This gear turns a beam with two loaded work stations through half a turn and back, all day. Heights are from the shoulder of the gearhead's shaft, on which it sits.

- It drives a wheel of 120 teeth, module 3, 20° pressure angle, at 216 mm between axes and a ratio of 5:1. The wheel's teeth run from 2 to 38 mm high.
- Total play at the pitch circle is 0.3 mm, half of it from this gear.
- The shaft is 25 mm in diameter and ends at 22.5 mm, with an M8 thread in its end. Its key is 8 mm wide and stands 3 mm out, over 20.5 mm of length.
- A 34 x 3 mm washer with an M8 button screw holds the gear down.
- A hood leaves 32.5 mm of height.
- Torque is 80 N m, with peaks of 220 N m both ways, at 75 rpm.
- It is greased, and 120 are needed a year.

The ratio and the centre distance settle the teeth: 24 of module 3, each thinned by 0.15 mm for play. At 220 N m the tooth force is 220 / 0.036 = 6.1 kN.

The gear is 30 mm wide and meshes over 28 mm, which puts about 6,110 / (28 x 3 x 0.34) = 214 MPa in the tooth's root. Its teeth mesh more often than the wheel's, so it is the one to harden: 42CrMo4, turned, broached, hobbed and hardened, with the bore ground afterwards.

The top has a recess 36 mm across and 7 mm deep. Its floor lies at 23 mm, 0.5 mm above the shaft's end, so the washer clamps the gear and not the shaft. The keyway has 0.3 mm of room over the key. The key is the tightest spot, with about 256 MPa on its side at peak torque.

The part in CadQuery (millimetres):

```python
"""Pinion."""

import math
import cadquery as cq

KEYS = {8: (3, 1.2), 14: (5, 2), 19: (6, 2.5), 20: (6, 2.5), 25: (8, 3)}  # DIN 6885: shaft, key's width and height over the shaft
LEAD_IN = 0.5
MODULE = 3
PINION_TEETH = 24
BACKLASH = 0.15
PINION_W = 30
GEARHEAD_SHAFT = 25


def polar(radius, angle):
    return radius * math.cos(math.radians(angle)), radius * math.sin(math.radians(angle))


def key(shaft, z0, z1, room=0.0):
    """A parallel key on the +x side of a shaft; with room, its keyway in the hub."""
    width, proud = KEYS[shaft]
    return (
        cq.Workplane("XY", origin=(0, 0, z0))
        .box(shaft / 2 + proud + room, width, z1 - z0, centered=(False, True, False))
    )


def gear_outline(teeth):
    """Involute teeth, 20 degrees, the first on +x."""
    pitch = MODULE * teeth / 2
    base, tip, root = pitch * math.cos(math.radians(20)), pitch + MODULE, pitch - 1.25 * MODULE

    def unwound(r):
        a = math.acos(min(base / r, 1))
        return math.degrees(math.tan(a) - a)

    def half(r):
        return math.degrees((math.pi * MODULE / 2 - BACKLASH) / (2 * pitch)) + unwound(pitch) - unwound(r)

    start, step = max(base, root), 360 / teeth
    middle = (start + tip) / 2
    outline = cq.Workplane("XY").moveTo(*polar(root, -half(start)))
    for k in range(teeth):
        angle = k * step
        if start > root:
            outline = outline.lineTo(*polar(start, angle - half(start)))
        outline = (
            outline
            .threePointArc(polar(middle, angle - half(middle)), polar(tip, angle - half(tip)))
            .lineTo(*polar(tip, angle + half(tip)))
            .threePointArc(polar(middle, angle + half(middle)), polar(start, angle + half(start)))
        )
        if start > root:
            outline = outline.lineTo(*polar(root, angle + half(start)))
        if k < teeth - 1:
            outline = outline.lineTo(*polar(root, angle + step - half(start)))
    return outline.close()


PINION_SINK, PINION_WASHER = 7, (34, 3)

bore_r = GEARHEAD_SHAFT / 2
sink_r = (PINION_WASHER[0] + 2) / 2

# The shaft's bore and the washer's seat, each with its lead-in
bore = (
    cq.Workplane("XZ")
    .polyline([
        (0, 0),
        (bore_r + LEAD_IN, 0),
        (bore_r, LEAD_IN),
        (bore_r, PINION_W - PINION_SINK),
        (sink_r, PINION_W - PINION_SINK),
        (sink_r, PINION_W - LEAD_IN),
        (sink_r + LEAD_IN, PINION_W),
        (0, PINION_W),
    ])
    .close()
    .revolve(360, (0, 0), (0, 1))
)

pinion = (
    gear_outline(PINION_TEETH)
    .extrude(PINION_W)
    .cut(bore)
    .cut(key(GEARHEAD_SHAFT, 0, PINION_W, 0.3))
)

result = pinion
```
